Where a tow tractor's handlebar column passes the battery lid, this part keeps the battery's gas out of the console above. The column is 90 mm wide and 15 mm deep, its back against a wall. The lid is 2 mm thick, and its notch leaves 5 mm at each side of the column and 15 mm in front. Three leads of 4 mm rise through the same gap, 9 mm ahead of the column's front face, at −6, 0 and 6 mm from its middle; they have plugs and can't be threaded through. The lid comes off for service. One is needed per tractor, 200 a year.

The gap has three sides and leads in it, so I fill it with a soft U of closed-cell foam, glued to the column so that it stays when the lid comes off. Its two ends only touch the wall with no squeeze, and gas could creep up there, so I glue each 7 mm end to the wall too, with a bead over its full width. The foam therefore goes on once the column is fixed to the wall, and whoever takes the column off cuts both beads and lays new ones.

The foam must press on the lid's notch all round with the same squeeze. I make it 7 mm wide beside the column, where there are 5, and 21 mm in front, where there are 15. Both are squeezed by 29 %. The notch's sides ahead of the column get less: over 15 mm each the foam has no column behind it and is squeezed across its whole width, from 104 mm to 100, by 4 %. It is still 2 mm oversize at each side there, so it stays pressed on the edge. Outside it measures 104 × 36 mm, with a 90 × 15 mm recess for the column.

The sheet is 8 mm thick, so it stands out past the 2 mm lid above and below. Three 4 mm holes close round the leads; a knife slit to each lets a lead in from the side, plug and all. A steel-rule die cuts outline and holes in one stroke and is cheap enough for 200 a year.

CAD program (build123d, mm):

```python
"""Column seal. Closed-cell foam round the column; the knife slits that let the leads into their holes are left out.
It is glued to the column and, with a bead over the full width of both ends, to the wall.
y = 482 is the wall at the column's back, and the front lies toward -y; z = 0 is the foam's underside"""

import math
from build123d import *

CUT = Mode.SUBTRACT


def sin(degrees):
    return math.sin(math.radians(degrees))


def tan(degrees):
    return math.tan(math.radians(degrees))


def grid(us, vs):
    return [(u, v) for u in us for v in vs]


BAY_REAR = 482
COLUMN_HALF = 45
COLUMN_T = 15
COLUMN_FRONT = BAY_REAR - COLUMN_T
CONSOLE_LEADS = grid((-6, 0, 6), [BAY_REAR - 24])
COLUMN_SEAL, COLUMN_SEAL_T = (52, 36), 8  # half its width, and its depth: the lid's notch squeezes it by 29 % beside the column and in front of it


def outline(corners):
    """A sketch through the corners; a third number rounds a corner."""
    with BuildSketch() as sketch:
        with BuildLine():
            ends = []
            for before, corner, after in zip(corners[-1:] + corners, corners, corners[1:] + corners[:1]):
                p = Vector(corner[:2])
                if len(corner) == 2 or not corner[2]:
                    ends.append((p, p))
                    continue
                a, b = (Vector(before[:2]) - p).normalized(), (Vector(after[:2]) - p).normalized()
                half = a.get_angle(b) / 2
                ends.append((p + a * corner[2] / tan(half), p + b * corner[2] / tan(half)))
                ThreePointArc(ends[-1][0], p + (a + b).normalized() * corner[2] * (1 / sin(half) - 1), ends[-1][1])
            for (_, start), (end, _) in zip(ends, ends[1:] + ends[:1]):
                Line(start, end)
        make_face()
    face = sketch.face()
    return face if face.normal_at().Z > 0 else -face


def mirrored(half):
    """The corners of the +u side, then those of the -u side on the way back."""
    return half + [(-u, *rest) for u, *rest in half[::-1] if u]


def holes(diameter, spots):
    with Locations(*spots):
        Circle(diameter / 2, mode=CUT)


def seal_corners():
    half, deep = COLUMN_SEAL
    return mirrored([(half, BAY_REAR - deep, 4), (half, BAY_REAR), (COLUMN_HALF, BAY_REAR), (COLUMN_HALF, COLUMN_FRONT)])


with BuildPart() as seal:
    with BuildSketch():
        add(outline(seal_corners()))
        holes(4, CONSOLE_LEADS)
    extrude(amount=COLUMN_SEAL_T)

result = seal.part
```
